A knob hanging under a microscope's stage moves the upper plate fore and aft by walking a steel pinion along this rack. The rack is fixed under the lower plate. Take the pinion's axis at its zero position as datum: it travels from 2 mm behind that to 22 mm in front. The pinion has 26 teeth of module 0.5, 20°, so the rack's pitch line lies 6.5 mm inboard of the axis, and the pinion's teeth reach from 0.2 mm above the plate's underside to 4.2 mm below. Two M2.5 threads in the plate lie 19 mm inboard, one 5 mm behind the datum and one 9 mm in front. The casting's holes and the knob's bearing vary a little, so the mesh has to be set at assembly. A hard twist at the end stop is 200 N mm. Yearly need: 20,000.

A flat brass bar, 41 x 17 x 4 mm, does the job. It is sawn to length, toothed along one edge and drilled. Brass runs quietly on the steel pinion and cuts easily.

The length reaches 10 mm behind the datum and 31 mm in front, so the pinion always has at least 8 mm of rack beyond it. The 17 mm width carries the teeth from the screws out to the pinion. At 4 mm thick, the rack lies wholly within the pinion's 4.4 mm face.

The two holes are 3.1 mm for M2.5 screws. That lets the rack shift 0.3 mm each way, so the fitter sets the mesh by feel and tightens. The teeth are cut to full thickness; the pinion's are thinned for the backlash. At 200 N mm the teeth carry 200 / 6.5 = 31 N. With a form factor of 0.48, one tooth alone sees 31 / (4 x 0.5 x 0.48) = 32 MPa at its root.

The part in build123d (millimetres):

```python
"""Y rack. x runs to the front, y outboard and z up; the pinion's axis at zero is at x = -36, y = 55, and the lower plate's underside at z = 135.5."""

from math import pi, radians, tan
from build123d import *

def tand(angle):
    return tan(radians(angle))


BACKLASH = 0.05
MODULE = 0.5
LOWER_Z = (135.5, 142.5)
CONTROL = (-36, 55)
Y_TEETH = 26
Y_RACK_SCREWS = [(-41, 36), (-27, 36)]
ADD = Mode.ADD
CUT = Mode.SUBTRACT
UP = (0, 0, 1)
FORE = (1, 0, 0)


def rect(u0, u1, v0, v1, r=0):
    return [(u0, v0, r), (u1, v0, r), (u1, v1, r), (u0, v1, r)]


def outline(corners):
    """A sketch through corners (u, v) or (u, v, radius)."""
    clockwise = sum((b[0] - a[0]) * (b[1] + a[1]) for a, b in zip(corners, [*corners[1:], corners[0]])) > 0
    with BuildSketch() as sketch:
        Polygon(*[c[:2] for c in corners[::-1 if clockwise else 1]], align=None)
        for u, v, *r in corners:
            if r and r[0]:
                fillet(sketch.vertices().sort_by_distance((u, v, 0))[0], r[0])
    return sketch.face()


def pad(shape, start, end, draft=0, on=Plane.XY, mode=ADD, inset=0):
    """Extrudes corners or a face from start to end above a plane; it narrows by draft on the way."""
    face = shape if isinstance(shape, Face) else outline(shape)
    face = on.offset(start).location * (Face(face.outer_wire().offset_2d(-inset)) if inset else face)
    way = on.z_dir * (1 if end > start else -1)
    extrude(face if face.normal_at().dot(way) > 0 else -face, abs(end - start), taper=draft, mode=mode)


def section(profile, on):
    """Corners (diameter, z) or (diameter, z, radius), as a sketch beside the plane's normal."""
    return on.location * Plane.XZ.location * outline([(d / 2, *rest) for d, *rest in profile])


def hole(d, at, along, depth, **more):
    return {"at": [round(v, 3) for v in Vector(at)], "along": list(Vector(along)), "d": d, "depth": depth, **more}


def drill(holes):
    """Cuts holes; depth runs to the drill's point."""
    tools = []
    for h in holes:
        d, depth = h.get("ream", h["d"]), h["depth"]
        mouth, sink = h.get("tap", d), h.get("countersink")
        top = [(sink, -1), (sink, 0), (mouth, (sink - mouth) / 2)] if sink else [(mouth, -1)]
        thread = [(mouth, h["tap_depth"]), (d, h["tap_depth"])] if "tap" in h else []
        profile = [(0, -1), *top, *thread, (d, depth - (0 if "flat" in h else 0.3 * d)), (0, depth)]
        tools.append(Solid.revolve(section(profile, Plane(h["at"], z_dir=h["along"])), 360, Axis(h["at"], h["along"])))
    add(tools, mode=CUT)


def rack_gaps(count, on, backlash=BACKLASH):
    """Cuts a rack along the plane's x; the pitch line runs through its origin and the teeth point to its y."""
    half = lambda height: MODULE * pi / 4 + backlash / 2 + height * tand(20)
    gap = outline([(side * half(h), h) for side, h in ((-1, MODULE + 0.1), (-1, -1.25 * MODULE), (1, -1.25 * MODULE), (1, MODULE + 0.1))])
    extrude([on.location * Pos(k * MODULE * pi, 0) * gap for k in range(-count, count + 1)], 6, both=True, mode=CUT)


Y_PITCH_Y = CONTROL[1] - MODULE * Y_TEETH / 2
Y_RACK_Z = (LOWER_Z[0] - 4, LOWER_Z[0])
STAGE_BACKLASH = 0  # this rack has full teeth; the pinion alone is thinned
Y_RACK_HOLES = [hole(3.1, (x, y, Y_RACK_Z[0]), UP, 6) for x, y in Y_RACK_SCREWS]  # wide, to set the mesh
Y_RACK = (-46, -5, Y_PITCH_Y + MODULE - 17, Y_PITCH_Y + MODULE)

with BuildPart() as rack:
    pad(rect(*Y_RACK), *Y_RACK_Z)
    rack_gaps(20, Plane((CONTROL[0], Y_PITCH_Y, Y_RACK_Z[0]), FORE, UP), STAGE_BACKLASH)
    drill(Y_RACK_HOLES)

result = rack.part
```
